- Main housing of a thumb-driven hand pipette. Heights run up the plunger axis from its lower face.
- Below: the head's neck, M23 × 1, 7.5 mm deep.
- Front: a cover above 9 mm, meeting on the axis plane, screwed at 16 mm, 9 mm either side.
- Laid in from the front on a tube: an 8 mm hexagon at 9.8 mm and a plate with a 2 mm rear slot at 85.6 mm, both kept from turning; finger-turned dials, 23.4 × 2 mm, at 41, 51.5 and 62 mm, each with a sprung 2 mm ball behind, 7.25 mm higher; a nut hung at 92.35 mm by its wheel, with an 8 mm neck.
- Top: a cap, screwed at 97 mm, 6 mm either side, 9.5 mm behind.
- Through the floor above the neck: the 3 mm plunger rod, and two 4.4 mm ejector posts, 7.2 mm from the axis and 29° either side of the front. The ejector's button slides at the top, its back 5.6 mm in front of the axis.
- Behind the dials: a lock 1.6 mm thick, 4.1 mm to the right seen from the front, which slides up and down.
- Behind the hung nut: its adjusting screw, standing at 92.35 mm on a 2 mm pilot 1.6 mm long, 9 mm behind the axis.
- Thumb force 35 N, held by the index finger; handle at most 36 mm thick in the palm.
- 15 to 40 °C, 70% ethanol; 5,000 a year.

The housing must line up a preassembled core, take the head's thread and give the finger a hold. PP stands the ethanol, and at 5,000 a year a mould pays for so many seats in one piece.

- The front is open, so the core lies straight in. The nut's neck enters an 8.2 mm slot in a 3 mm shelf, which then carries the wheel. A rib in the plate's slot stops the tube turning.
- Dial slots are 2.6 mm high, 0.3 mm clear of each face. Side recesses leave the rims 1.2 mm proud for a fingertip, yet inside the handle's outline.
- The finger hook is 24 mm wide and about 3 mm thick. With 35 N at its tip, 10.5 mm from the root, a 24 × 2.7 mm section sees 35 × 10.5 / 29 = 13 MPa. PP yields near 30 MPa.
- Walls are 1.5 mm. With its cover, the handle is 32.5 mm thick in the palm.

The part in build123d (millimetres):

```python
"""Handle body. Z is the plunger axis; the lower face is at z = 102, and the front faces -Y."""

import math
from functools import cache
from build123d import *

DRAFT = 0.6
UP = (Align.CENTER, Align.CENTER, Align.MIN)
SCREW_SEAT = 3
PILOT_D = 1.8
CLEAR_D = 2.4
SINK_D = 4.6
POST_R = 2.2
LINK_ANGLE = 29
LINK = [(7.2, 113.5), (7.2, 122), (12.8, 139.5), (12.8, 174.5), (9.4, 184.5), (9.4, 193)]  # radius, z
THUMB_BACK = -5.6
GRIP_Z = 102
FLOOR_Z = 109.5
NECK_THREAD = 23
GRIP = [(GRIP_Z, 13.4, 13.4, 13.4, 2), (114, 13.8, 14, 14.4, 2.1), (126, 13.8, 14.5, 15.6, 2.4), (139, 13.2, 14.7, 16.6, 2.8), (152, 12.6, 14.7, 16.9, 3),
        (165, 12.3, 14.7, 17, 3), (178, 12.3, 14.7, 17.8, 3), (190, 12.5, 14.7, 22.6, 3), (203, 12.9, 14.7, 33, 3)]
WALL, SEAM, SEAM_Z = 1.5, 0.1, 111
RIM_FRONT, RIM_PEAK = [(-16, 182.8), (-11.5, 183.8), (-8, 187), (-5, 192.5), (-2.5, 198.5)], (0, 201.3)  # y, z
HOOK, HOOK_T, HOOK_W = [(11, 197), (21, 191.8), (32.5, 188.8)], 3, 24
PANEL_X, PANEL_T, PANEL_W, PANEL_Z = 10.5, 1.2, 14, (126, 135, 175)
GRIP_SCREWS, CAP_SCREWS, CAP_SEAT = [(9, 118), (-9, 118)], [(6, 9.5), (-6, 9.5)], 200.5
DIAL_PITCH = 10.5
DIAL_R = 11.7
DIAL_T = 2
DRUM_R = 9.1
DIAL_PLAY = 0.3
TENTHS_Z, UNITS_Z, TENS_Z = DIALS = [143 + i * DIAL_PITCH for i in range(3)]
BALL_D = 2
DETENT_FLOOR = 15.3
BALL_Z = 7.25
DATUM_Z = 187.6
SEAT_NUT_Z = 111.8
LOCK_X = 4.1
LOCK_T = 1.6
FORK_Y, FOOT_Y, FOOT_GUIDE_Z = 6.4, 11.2, 129.2
MODULE = 0.5
NUT_TEETH = 24
SCREW_TEETH = 12
CAL_SCREW_Y = MODULE * (NUT_TEETH + SCREW_TEETH) / 2
CAL_PILOT = (2, 1.6)
KEY_T = 1.5
KEY_TAIL = 13
KEY_SLOT = 2
CAL_Z = DATUM_Z + KEY_T
CAL_FOOT_T = 1
CAL_NECK_D = 8
CAL_SQUEEZED = 1.25
SHELF_T = 3
SHELF_Z = CAL_Z + CAL_FOOT_T + CAL_SQUEEZED


def across(outline, width, x=0):
    """A prism along X from (y, z) corners."""
    with BuildPart() as body:
        with BuildSketch(Plane.YZ.offset(x)):
            Polygon(*outline, align=None)
        extrude(amount=width / 2, both=True)
    return body.part


def drafted(outline, places, root, tip, taper=DRAFT):
    """A flat outline (x, z) drawn along Y from root to tip with draft, at each (x, z)."""
    way = math.copysign(1, tip - root)
    with BuildPart(mode=Mode.PRIVATE) as one:
        extrude(outline, amount=abs(tip - root), taper=taper)
    with BuildPart() as body:
        with Locations(*[Plane((x, root, z), (-way, 0, 0), (0, way, 0)) for x, z in places]):
            add(one.part)
    return body.part


def post(size, places, root, tip, taper=DRAFT):
    """Ribs (width, thickness) or round bosses (diameter) along Y."""
    with BuildSketch() as outline:
        Rectangle(*size) if isinstance(size, tuple) else Circle(size / 2)
    return drafted(outline.sketch, places, root, tip, taper)


def polar(radius, angle):
    return radius * math.cos(math.radians(angle)), radius * math.sin(math.radians(angle))


def link_places(radius):
    return [polar(radius, side * LINK_ANGLE - 90) for side in (1, -1)]


def oval(z, half, front, back, fullness):
    """A section of the handle: full toward the front, an ellipse toward the hook."""
    points = []
    for angle in range(0, 360, 15):
        x, y = polar(1, angle)
        depth, n = (back, 2) if y > 0 else (front, fullness)
        r = (abs(x / half) ** n + abs(y / depth) ** n) ** (-1 / n)
        points.append(Vector(r * x, r * y, z))
    return Wire([Edge.make_spline(points, periodic=True, parameters=list(range(25)))])


@cache
def grip(inset=0):
    return Solid.make_loft([oval(z, half - inset, front - inset, back - inset, n) for z, half, front, back, n in GRIP])


@cache
def above_rim():
    """All that lies above the saddle-shaped top edge of the white housing."""
    with BuildPart() as body:
        with BuildSketch(Plane.YZ):
            with BuildLine():
                Spline(*RIM_FRONT, RIM_PEAK)
                Spline(RIM_PEAK, *HOOK, (36, HOOK[-1][1] - 0.4))
                Polyline((36, HOOK[-1][1] - 0.4), (36, 220), (RIM_FRONT[0][0], 220), RIM_FRONT[0])
            make_face()
        extrude(amount=20, both=True)
    return body.part


def finger_hook():
    with BuildPart() as hook:
        with BuildSketch(Plane.XY.offset(180)):
            with Locations((0, HOOK[-1][0] - HOOK_W)):
                SlotCenterToCenter(HOOK_W, HOOK_W, rotation=90)
        extrude(amount=25, taper=-2)
        add(above_rim().rotate(Axis((0, 0, HOOK[-1][1]), (0, 1, 0)), -1.5).moved(Pos(0, 0, -HOOK_T)), mode=Mode.INTERSECT)
        split(bisect_by=Plane.XZ.offset(-1), keep=Keep.BOTTOM)
        fillet([e for e in hook.edges().filter_by(GeomType.BSPLINE) if e.center().Y > 2 and abs(e.center().X) > 1], 1.4)
        split(bisect_by=Plane.YZ)
        mirror(about=Plane.YZ)
    return hook.part


def panel_outline(gap=0):
    low, knee, arch = PANEL_Z
    with BuildSketch(Plane.YZ) as outline:
        with BuildLine():
            Polyline((-PANEL_W / 2, arch), (-PANEL_W / 2, knee), (0, low), (PANEL_W / 2, low + 3), (PANEL_W / 2, arch))
            ThreePointArc((PANEL_W / 2, arch), (0, arch + PANEL_W / 2), (-PANEL_W / 2, arch))
        make_face()
        fillet([v for v in outline.vertices() if v.Y < arch - 1 and abs(v.X) > 1], 5)
        offset(amount=-gap, kind=Kind.INTERSECTION)
    return outline.sketch


@cache
def recesses():
    """The hollows in both sides, from whose floors the dials stand out."""
    with BuildPart() as body:
        extrude(panel_outline().moved(Pos(PANEL_X, 0, 0)), amount=4, dir=(1, 0, 0), taper=-25)
        with BuildSketch(Plane.XZ):  # above the dials the floor rises toward the arch
            Polygon((PANEL_X - 0.1, TENS_Z + 1), (PANEL_X + 1.1, PANEL_Z[2] + 10), (0, PANEL_Z[2] + 10), align=None)
        extrude(amount=PANEL_W, both=True, mode=Mode.SUBTRACT)
        mirror(about=Plane.YZ)
    return body.part


low, high = PANEL_Z[0] - 1.5, PANEL_Z[2] + PANEL_W / 2 + 1.5
inside, shelf, bosses = PANEL_X - PANEL_T, SHELF_Z + SHELF_T, [(0, z + BALL_Z) for z in DIALS]
with BuildPart() as part:
    add(grip())
    add(finger_hook())
    add(above_rim(), mode=Mode.SUBTRACT)
    add(across([(-20, SEAM_Z - 0.2), (0, SEAM_Z), (0, 210), (-20, 210)], 40), mode=Mode.SUBTRACT)
    with BuildPart(mode=Mode.SUBTRACT):  # the room, less what stands in it
        add(grip(WALL))
        add(across([(-20, SEAM_Z - 0.2), (20, SEAM_Z + 0.2), (20, 210), (-20, 210)], 40), mode=Mode.INTERSECT)
        add(post((10, high - low), [(s * (inside + 4.88), (low + high) / 2) for s in (1, -1)], 12, -1), mode=Mode.SUBTRACT)
        add(post(SINK_D + 2.6, GRIP_SCREWS, 16, 0), mode=Mode.SUBTRACT)
        add(post(4, bosses, 17, DRUM_R + 0.2), mode=Mode.SUBTRACT)
        add(post((1.6, 3), [(s * 4.8, SEAT_NUT_Z + 0.3) for s in (1, -1)], 16, -2.5), mode=Mode.SUBTRACT)  # cheeks for the seat nut
        add(post((1.6, 3), [(0, SEAT_NUT_Z + 0.3)], 16, 4.7), mode=Mode.SUBTRACT)
        add(post((7, 1.6), [(LOCK_X + s * (LOCK_T / 2 + 3.58), z - 2.4) for s in (1, -1) for z in DIALS], 17, DRUM_R + 0.5), mode=Mode.SUBTRACT)  # guides for the lock's arms
        with BuildPart(mode=Mode.SUBTRACT):  # and for its foot
            add(post((7, 1.6), [(LOCK_X, FOOT_GUIDE_Z)], 17, FORK_Y + 0.6))
            add(post((LOCK_T + 0.25, 3), [(LOCK_X, FOOT_GUIDE_Z)], FORK_Y, FOOT_Y + 0.15), mode=Mode.SUBTRACT)
    with BuildPart():  # forked shelf for the calibration nut, rib for the key plate and bosses for the cap
        add(across([(0, SHELF_Z), (7, SHELF_Z), (24, SHELF_Z - 1.6), (24, SHELF_Z - 0.3), (11, shelf), (0, shelf)], 30))
        add(post((KEY_SLOT, 4.4), [(0, SHELF_Z - 2)], 22, KEY_TAIL - 4))
        add(grip(WALL / 2), mode=Mode.INTERSECT)
        add(across([(0, SHELF_Z), (-3.8, SHELF_Z), (THUMB_BACK + 0.15, SHELF_Z + 0.5), (THUMB_BACK + 0.15, shelf), (0, shelf)], 19.4))
        with Locations(*[(x, y, shelf - 1) for x, y in CAP_SCREWS]):
            Cone(2.4, 2.3, CAP_SEAT - 0.5 - shelf, align=UP)
    with BuildSketch(Plane.XY.offset(SHELF_Z - 0.5)):
        with Locations((0, -4)):
            SlotCenterToCenter(8, CAL_NECK_D + 0.2, rotation=90)
    extrude(amount=SHELF_T + 1, mode=Mode.SUBTRACT)
    with Locations(*[(x, y, CAP_SEAT) for x, y in CAP_SCREWS]):
        Hole(PILOT_D / 2, 7.4)
    with Locations((0, CAL_SCREW_Y, shelf)):
        Hole(CAL_PILOT[0] / 2 + 0.08, CAL_PILOT[1] + 0.2)
    add(post(4.6, GRIP_SCREWS, 1, -SEAM))  # pads that the cover is screwed against
    for side in (1, -1):
        extrude(panel_outline(0.1).moved(Pos(side * inside, 0, 0)), amount=PANEL_T + 1.1, dir=(side, 0, 0))
    add(recesses(), mode=Mode.SUBTRACT)
    for z in DIALS:
        with BuildSketch(Plane.XY.offset(z)):
            Circle(DIAL_R + 0.3)
            Rectangle(2 * DIAL_R + 0.6, PANEL_W, align=(Align.CENTER, Align.MAX))
        extrude(amount=DIAL_T / 2 + DIAL_PLAY, both=True, mode=Mode.SUBTRACT)
    add(post(BALL_D + 0.2, bosses, DRUM_R, DETENT_FLOOR, 0), mode=Mode.SUBTRACT)
    add(post(SINK_D + 0.2, GRIP_SCREWS, 16, SCREW_SEAT), mode=Mode.SUBTRACT)
    add(post(CLEAR_D, GRIP_SCREWS, -SEAM, SCREW_SEAT, 0), mode=Mode.SUBTRACT)
    with Locations((0, 0, GRIP_Z)):
        Cylinder(NECK_THREAD / 2, FLOOR_Z - GRIP_Z, align=UP, mode=Mode.SUBTRACT)
    with BuildSketch(Plane.XY.offset(FLOOR_Z)):
        Circle(2.05)
        with Locations(*link_places(LINK[0][0])):
            Circle(POST_R + 0.2)
    extrude(amount=1.8, mode=Mode.SUBTRACT)

result = part.part
```
